- One of two upright plates under a quadcopter's arm; the craft also lands on it. Datum: x outward from the motor axis, z up from the ground, mm.
- Lower deck, z 14.5 to 16, and upper deck, z 29 to 30.5: slots 1.65 wide, 5.8 long at x −77 and 4.3 long at x −84. A part slides over the upper deck, so nothing may stand proud.
- Arm top, z 27.5 to 29: openings for 4.5 tabs at x −12.3 and −45.8; open inward of −74.6.
- A 1.5 tie plate joins both webs at x −19.5, z 23.5, by a tab 4.5 long.
- Motor screw heads, 3.8 across, sit under the arm top at x 0, nearly in line with the web.
- Cable ties 2.5 wide must pass along the arm.
- Loads: 55 N up at the ground, 25 N at the motor.
- Damp grass.
- 16,000 a year.

This plate is beam and leg in one, routed from 1.5 mm FR4. It is 11.5 mm deep between lower deck and arm top, and widens downward into a rounded foot at x −29 to −24.

The landing load decides the root. At the outer deck tab the depth is 11.1 mm with a 4.2 mm hexagon in it, so Z = 29 mm³ and 55 × 47.7 / 29 = 90 MPa, against about 400 MPa. The reliefs beside that tab dip only 0.2 mm, to keep the local peak down. Elsewhere they dip 0.6 mm.

The upper root tabs pass the arm top and end 0.2 mm below the deck's surface, so the sliding part cannot catch on them. The web stops at x −3.5, which clears the motor's screw heads.

Five hexagons at 9 mm pitch take cable ties. A 10 mm hole lightens the foot.

The model, in FreeCAD:

```python
"""Arm web, drawn flat: x as in the brief, height above the ground as y, thickness as z."""

import math
import FreeCAD as App
import Part
from FreeCAD import Vector

T = 1.5  # stock laminate, the core of a 1.6 board; each batch is measured and entered here, and all slots follow
PLAY = 0.15  # slot over sheet: the bond line
RELIEF_R = 0.6  # beside each tab, so that its shoulder seats
ROOT_RELIEF_DIP = 0.2  # where an arm bends most, the relief only clips the shoulder
LEAD_IN = 0.4  # all round each tab's tip
TAB_SINK = 0.2  # the upper root tabs end below the upper deck's top, where another part slides
SLOT_ENDS = 1.3  # what the round ends add to a slot, over its tab's length
FINE_R = 0.6  # corners of small openings
M3_HOLE = 3.2
PAD_Z = 29  # top of the motor pads, underside of the upper deck
DECK_GAP = 13
BELLY_Z = PAD_Z - DECK_GAP  # top of the lower deck
DECK_Z = PAD_Z + T  # top of the upper deck
ARM_ROOT_X = -85.5
ARM_TAB, ROOT_TAB = 4.5, 3
PAD_TAB_X, NECK_TAB_X, DECK_TAB_X = -12.3, -45.8, -77
ROOT_TABS = [(DECK_TAB_X, ARM_TAB), (ARM_ROOT_X + ROOT_TAB / 2, ROOT_TAB)]
WEB_TOP, ROOT_TAB_TOP = PAD_Z - T, DECK_Z - TAB_SINK
WEB_END_X = -3.5
FOOT = [(-37, BELLY_Z), (-29.3, 0), (-24, 0), (WEB_END_X, 15.5)]
FOOT_R = 3
FOOT_HOLE_AT, FOOT_HOLE = (-22, 13.3), 10
FOOT_EYE_AT = (-31.3, 14.6)
WEB_HEX_X, WEB_HEX_PITCH, WEB_HEXES, WEB_HEX_AF = -55.2, 9, 5, 4.2
TIE_X, TIE_Z = -19.5, 23.5


def sheet(stops):
    """A piece of thickness T; each stop of its outline is one corner or the three points of an arc."""
    stops = [[Vector(x, y, 0) for x, y in stop] for stop in stops]
    edges = []
    for before, stop in zip(stops[-1:] + stops[:-1], stops):
        edges.append(Part.makeLine(before[-1], stop[0]))
        if len(stop) == 3:
            edges.append(Part.Arc(*stop).toShape())
    return Part.Face(Part.Wire(edges)).extrude(Vector(0, 0, T))


def hexagon(across_flats):
    """A six-sided opening; two corners lie on x."""
    radius = across_flats / 2 / math.cos(math.pi / 6)
    angles = [math.radians(60 * i) for i in range(6)]
    opening = sheet([[(radius * math.cos(a), radius * math.sin(a))] for a in angles])
    return opening.makeFillet(FINE_R, [e for e in opening.Edges if e.BoundBox.ZLength > T / 2])


def tab(x, length, shoulder, height=T, dip=RELIEF_R, way=1):
    """The outline of a tab on a shoulder along x, with the cutter's dips beside it; way -1 points it to -y."""
    half = length / 2
    rise = RELIEF_R - dip
    reach = math.sqrt(RELIEF_R**2 - rise**2)
    stops = [
        [(-half - 2 * reach, 0), (-half - reach, -dip), (-half, 2 * rise)],
        [(-half, height)],
        [(half, height)],
        [(half, 2 * rise), (half + reach, -dip), (half + 2 * reach, 0)],
    ]
    return [[(x + way * u, shoulder + way * v) for u, v in stop] for stop in stops]


def tips(plate, *levels):
    """The rims of the tabs that end at these values of y."""
    return [
        edge
        for edge in plate.Edges
        if any(all(math.isclose(v.Y, y, abs_tol=1e-6) for v in edge.Vertexes) for y in levels)
    ]


def slot(tab_length):
    """The round-ended slot for a tab."""
    r = (T + PLAY) / 2
    half = (tab_length + SLOT_ENDS) / 2
    return sheet([
        [(r - half, -r), (-half, 0), (r - half, r)],
        [(half - r, r), (half, 0), (half - r, -r)],
    ])


# the root tabs' outer sides run on from the web's end, without a relief
arm_web = sheet(
    # past the arm top and into the upper deck
    tab(*ROOT_TABS[1], WEB_TOP, ROOT_TAB_TOP - WEB_TOP)[1:]
    + tab(*ROOT_TABS[0], WEB_TOP, ROOT_TAB_TOP - WEB_TOP, ROOT_RELIEF_DIP)
    + tab(NECK_TAB_X, ARM_TAB, WEB_TOP)
    + tab(PAD_TAB_X, ARM_TAB, WEB_TOP)
    + [[(WEB_END_X, WEB_TOP)]]
    + [[corner] for corner in reversed(FOOT)]
    + tab(*ROOT_TABS[0], BELLY_Z, dip=ROOT_RELIEF_DIP, way=-1)
    + tab(*ROOT_TABS[1], BELLY_Z, way=-1)[:-1]
)
foot_corners = [Vector(x, y, T / 2) for x, y in FOOT]
arm_web = arm_web.makeFillet(
    FOOT_R, [e for e in arm_web.Edges if any(e.CenterOfMass.isEqual(c, 1e-4) for c in foot_corners)]
)
arm_web = arm_web.makeChamfer(LEAD_IN, tips(arm_web, BELLY_Z - T, PAD_Z, ROOT_TAB_TOP))

openings = [
    hexagon(WEB_HEX_AF).translated(
        Vector(WEB_HEX_X + (i - (WEB_HEXES - 1) / 2) * WEB_HEX_PITCH, (BELLY_Z + WEB_TOP) / 2, 0)
    )
    for i in range(WEB_HEXES)
]
openings.append(Part.makeCylinder(FOOT_HOLE / 2, T, Vector(*FOOT_HOLE_AT, 0)))
openings.append(Part.makeCylinder(M3_HOLE / 2, T, Vector(*FOOT_EYE_AT, 0)))
openings.append(slot(ARM_TAB).translated(Vector(TIE_X, TIE_Z, 0)))

result = arm_web.cut(openings)
Part.show(result)
```
